This upright holds a humanoid robot by the pelvis, from behind. Its lower end stands on the stand's base plate in a clamp with a 50.1 mm bore, 44 mm high. At the top a second clamp of the same bore grips it from 907.5 to 945.5 mm above the plate, and a ledge in that clamp rests on its end.

The robot weighs 43 kg and hangs 185 mm in front of the upright's axis. Under that load the top may move by 2 mm at most, since the arms wave and every movement shows. Cables are tied to its outside. It stands in view in a gallery. Build rate: 100 a year.

Stiffness decides this piece. The robot's weight bends it with 43 × 9.81 × 0.185 = 78 N m along its whole length. A round steel tube, 50 mm outside with a 6 mm wall, has a second moment of 204,000 mm⁴ and gives way by 0.8 mm at the top. The same tube in aluminium would move 2.4 mm and miss the limit. The stress is about 10 MPa, so ordinary S235 is enough.

The clamps grip a plain round, so the tube needs no holes or welds. It is sawn to 945.5 mm with square ends, because the lower one stands on the plate and the upper one carries the ledge. Drawn tube of this size may come 0.2 mm too thick, and would then not enter the 50.1 mm bores. Such a tube has its ends turned down to 50 mm, over 44 mm at the bottom and 38 mm at the top. It weighs 6.2 kg.

Powder coating covers what shows. The clamped ends stay bare: 0.08 mm of powder on each side would make them too thick for the 50.1 mm bores.

CAD program (build123d, mm):

```python
"""Post."""

import math
from dataclasses import dataclass
from build123d import *

HIP_Z = 864
WAIST_Z = 1033  # roll axis


@dataclass(frozen=True)
class Driver:
    """What the modules with one size of driver board share. Bearings are bore, outside, width."""
    name: str
    board: float
    thick: float
    bore: float  # for the wires
    cam_bearing: tuple
    tail_bearing: tuple
    cheek_bearing: tuple
    pin_circle: float  # of the motor's three pins
    sockets: float  # apart
    plug: str
    cap: float  # outside
    thread: float
    discs: tuple  # outside of the encoder's disc on the output, and of that on the motor
    post_circle: float  # of the encoder's two posts, which carry the board, and of its four pins

    pilot = property(lambda d: d.thread + 0.2)
    rim = property(lambda d: d.thread - 3)  # the bore that centres the encoder
    posts = property(lambda d: polar(d.post_circle, POST_ANGLES))
    encoder_pins = property(lambda d: polar(d.post_circle, [ENCODER_ANGLE + math.degrees((2 * k - 3) * ENCODER_PITCH / d.post_circle) for k in range(4)]))


MEDIUM = Driver("medium", 35, 1.2, 6, (8, 12, 3.5), (12, 18, 4), (30, 37, 4), 31, 13.5, "JST XH 6", cap=38.8, thread=36, discs=(15, 23), post_circle=28)
CAP_ROOM = 2.5
CAP_ROOF = 1.5
ENCODER_ROOM = 6.5
ENCODER_PITCH = 1.27
POST_ANGLES, ENCODER_ANGLE = (90, 270), 58
LIP, END_FLOAT, WAVE_ROOM = 1, 0.5, 0.7  # behind a bearing: its shoulder, the gap at a sliding ring, and the fitted height of a wave spring
BRAKE_T = 8


@dataclass(frozen=True)
class Module:
    name: str
    driver: Driver
    od: float
    barrel: float  # the motor housing, on which a link's ring sits
    gear: int  # frame size: the pitch circle in tenths of an inch
    ratio: int
    ring: float  # outside of circular spline and output bearing
    spline: float  # width
    cup: float  # length
    cam: float  # bore of the wave generator
    bearing: float  # width of the output bearing
    flange: float
    pilot: float
    mount: tuple  # bolt circle, screw, count
    output: tuple
    hub: tuple  # the flexspline's screws
    hub_t: float
    tie: tuple  # screw, length
    motor: tuple  # stator outside, stator bore, rotor bore
    stack: float
    winding: float  # at each end of the stack
    torque: float  # of the motor, N m
    rated: float
    peak: float
    speed: float
    brake: bool = False
    pinned: bool = False  # dowels tie the circular spline to the link, where the screws' grip is under the peak torque

    pitch_d = property(lambda m: m.gear * 2.54)
    gear_end = property(lambda m: m.bearing + m.cup)
    spline_z = property(lambda m: m.gear_end - m.spline)
    seat = property(lambda m: m.gear_end + max(m.mount[1], 2.5))  # where a link's ring bears
    stack_z = property(lambda m: m.gear_end + (2 if m.brake else 1) + m.winding)
    stack_end = property(lambda m: m.stack_z + m.stack)
    wall_z = property(lambda m: m.stack_end + (BRAKE_T if m.brake else m.winding) + 1)
    wall_end = property(lambda m: m.wall_z + m.driver.tail_bearing[2] + LIP)
    tail_z = property(lambda m: m.wall_z - WAVE_ROOM)
    collar = property(lambda m: max(m.cam, m.motor[2]) + 2)
    board_z = property(lambda m: m.wall_end + ENCODER_ROOM)
    cheek_z = property(lambda m: m.board_z + m.driver.thick + CAP_ROOM + CAP_ROOF + END_FLOAT)  # where the cheek bearing begins
    tie_z = property(lambda m: m.seat - 0.3 - m.tie[1])
    hub_d = property(lambda m: m.hub[0] + 2.4 * m.hub[1])
    dowel = property(lambda m: 2 if m.output[1] < 4 else 3)


C = Module("C", MEDIUM, od=64, barrel=48, gear=17, ratio=100, ring=60, spline=5, cup=12.5, cam=18, bearing=10, flange=42, pilot=22, mount=(54, 3, 6), output=(34, 4, 6),
           hub=(19, 3, 6), hub_t=1.5, tie=(2.5, 20), motor=(44, 28, 20), stack=12, winding=2.5, torque=0.32, rated=22, peak=54, speed=180)
YOKE_GAP = 55
YOKE_T = 9
YOKE_FACE = YOKE_GAP + YOKE_T
PELVIS_Z = (HIP_Z + YOKE_FACE + C.seat, WAIST_Z - YOKE_FACE)
POST_D = 50
POST_WALL = 6


def polar(d, angles):
    return [(d / 2 * math.cos(math.radians(a)), d / 2 * math.sin(math.radians(a))) for a in angles]


POST_TOP = PELVIS_Z[0] - 8

with BuildPart() as post:
    with BuildSketch():
        Circle(POST_D / 2)
        Circle(POST_D / 2 - POST_WALL, mode=Mode.SUBTRACT)
    extrude(amount=POST_TOP)

result = post.part
```
